An optical read head (22 x 11 x 8 mm, 6 g) must look at a rotating scale across 2.1 mm, adjustable by 0.3 mm either way, and a small circuit board has to stand in front of it and be earthed. In mm, as y/z on the side face of the hard-anodised housing, z from the base: a notch spans y ±18.1 below z 18, with M2.5 threads at −14.6/21 and 22.5/13; the head's top is at z 15, and its two M2.5 screws stand 2.7 outside the face at y ±7. The board's inner face lies 5.9 outside, with M2.5 screws at −15/12 and 15.5/19.5, and a box with an inside of y −25.5 to 26 and z 1.9 to 24.5, less the corner beyond 19.8/18.8, covers all, with an opening at z 5.6 to 19.8 through its far end (y 33) that needs closing behind a socket. Indoors, no load but handling, 150 a year.

One piece holds head and board, so both are fitted in the open and before the box. It is milled from 6061 flat bar and left bare, since it earths the board. The housing's anodised face insulates, so the bond runs through the bracket's two screws, and their threads in the housing must be kept free of the coating.

A tongue 36 mm wide and 2 mm deep enters the notch with 0.1 mm each side and meets its roof. That sets the bracket's height and side position, and the two screws only clamp. The head hangs under a 3 mm shelf. Its screws pass through slots with 0.6 mm of travel, so the gap can be set with a gauge.

Two posts, one at each end of the shelf, carry the board 5.9 mm out. The shelf between them is 0.4 mm shorter, so the board touches the posts only. The 3 mm plate on the housing bridges the head, and its cheeks shut the notch at both sides down to z 5.8, which leaves room for the leads below. One arm runs on to y 32.8 and closes most of the box's opening behind the socket.

The model, in CadQuery:

```python
"""Head bracket. Its tongue enters the housing's notch, which sets its height and its side.

Here x and y are the brief's y and z; z counts inward from the box's outer face, so the housing's side face is at z = 14.
Only HEAD_X, HEAD_SCREW_X, HEAD_SCREWS and BOX_X differ: their x counts from the scale's axis, with the side face at -55,
and x - BOX_X turns it into z; the y in HEAD_SCREWS is the brief's y.
"""

import cadquery as cq

M2_5_D, M2_5_CLEAR = 2.5, 2.9
EDGE = 0.3  # broken edges and lead-ins
HOUSING_W = 110
SIDE = HOUSING_W / 2
ROOM_H = 18
NOTCH_W = 36.2  # from the room into the box
SCALE_D = 100.25
RIDE_HEIGHT = 2.1
HEAD_X = -(SCALE_D / 2 + RIDE_HEIGHT)
HEAD_SCREW_X, HEAD_SCREW_PITCH = HEAD_X - 5.5, 14
HEAD_SCREWS = [(HEAD_SCREW_X, j * HEAD_SCREW_PITCH / 2) for j in (-1, 1)]
HEAD_TRAVEL = 0.6  # of its slots, to set the ride height
BOX_FAR = 33
BOX_DEPTH = 14
BOX_X = -SIDE - BOX_DEPTH
BOARD_SCREWS = [(-15, 12), (15.5, 19.5)]
BOARD_T = 1.6
SPACER_L = 4
SPACER_LEVEL = 2.5
BOARD_LEVEL = SPACER_LEVEL + SPACER_L  # of its outer face, which carries the parts
SHELF_T, SHELF_LEVEL, TONGUE_W, TONGUE_L = 3, 8.5, NOTCH_W - 0.2, 2
SHELF_Z = ROOM_H - SHELF_T
PLATE_T, BRACKET_R, CHEEK_Y, LUG_Y, LUG_TOP = 3, 1.7, 12.8, -11.2, 24
POST_LEVEL, NEAR_POST_LOW, FAR_POST_Y, FAR_POST_TOP = BOARD_LEVEL + BOARD_T, 9.4, 18.5, 22.5
ARM_END, ARM_LOW, ARM_TOP = BOX_FAR - 0.2, 5.8, 18.5  # it shuts the box's opening behind the socket
BRACKET_SCREWS = [(-14.6, 21), (22.5, 13)]


def rounded_outline(corners):
    """A sketch from (x, y, radius) corners."""
    points = [c[:2] for c in corners]
    outline = cq.Sketch().polygon(points + points[:1])
    for x, y, radius in corners:
        if radius:
            outline.reset().vertices(cq.selectors.NearestToPointSelector((x, y, 0))).fillet(radius)
    return outline.reset()


def bracket_outline():
    """The plate that lies on the housing's side: it bridges the read head, and its cheeks shut the notch beside it."""
    near = -TONGUE_W / 2
    return rounded_outline([
        (near, ARM_LOW, 0), (-CHEEK_Y, ARM_LOW, 0), (-CHEEK_Y, SHELF_Z, BRACKET_R), (CHEEK_Y, SHELF_Z, BRACKET_R), (CHEEK_Y, ARM_LOW, 0), (ARM_END, ARM_LOW, 0),
        (ARM_END, ARM_TOP, 0), (FAR_POST_Y, ARM_TOP, BRACKET_R), (FAR_POST_Y, FAR_POST_TOP, 0), (CHEEK_Y, FAR_POST_TOP, 0), (CHEEK_Y, ROOM_H, BRACKET_R),
        (LUG_Y, ROOM_H, BRACKET_R), (LUG_Y, LUG_TOP, 0), (near, LUG_TOP, 0)])


def shelf_outline():
    """The shelf that the read head hangs under, with a post for the board at each end."""
    near = -TONGUE_W / 2
    return rounded_outline([
        (near, NEAR_POST_LOW, 0), (-CHEEK_Y, NEAR_POST_LOW, 0), (-CHEEK_Y, SHELF_Z, BRACKET_R), (FAR_POST_Y, SHELF_Z, 0), (FAR_POST_Y, FAR_POST_TOP, 0),
        (CHEEK_Y, FAR_POST_TOP, 0), (CHEEK_Y, ROOM_H, BRACKET_R), (near, ROOM_H, 0)])


def screw_holes(points, diameter):
    return cq.Workplane("XY").pushPoints(points).circle(diameter / 2).extrude(BOX_DEPTH + TONGUE_L)


side_face = cq.Workplane("XY", origin=(0, 0, BOX_DEPTH))
plate = side_face.placeSketch(bracket_outline()).extrude(-PLATE_T)
shelf = side_face.placeSketch(shelf_outline()).extrude(POST_LEVEL - BOX_DEPTH)
tongue = (
    cq.Workplane("XY", origin=(0, SHELF_Z + SHELF_T / 2, BOX_DEPTH))
    .rect(TONGUE_W, SHELF_T)
    .extrude(TONGUE_L)
    .faces(">Z")
    .edges()
    .chamfer(EDGE)
)
# the board touches the posts only
board_gap = cq.Workplane("XY", origin=(0, SHELF_Z, 0)).box(2 * CHEEK_Y, 2 * LUG_TOP, SHELF_LEVEL, centered=(True, True, False))
head_slots = (
    cq.Workplane("XZ", origin=(0, SHELF_Z, 0))
    .pushPoints([(y, x - BOX_X) for x, y in HEAD_SCREWS])
    .slot2D(HEAD_TRAVEL + M2_5_CLEAR, M2_5_CLEAR, 90)
    .extrude(-SHELF_T)
)

result = (
    plate.union(shelf)
    .union(tongue)
    .cut(board_gap)
    .cut(screw_holes(BRACKET_SCREWS, M2_5_CLEAR))
    .cut(screw_holes(BOARD_SCREWS, M2_5_D))
    .cut(head_slots)
)
```
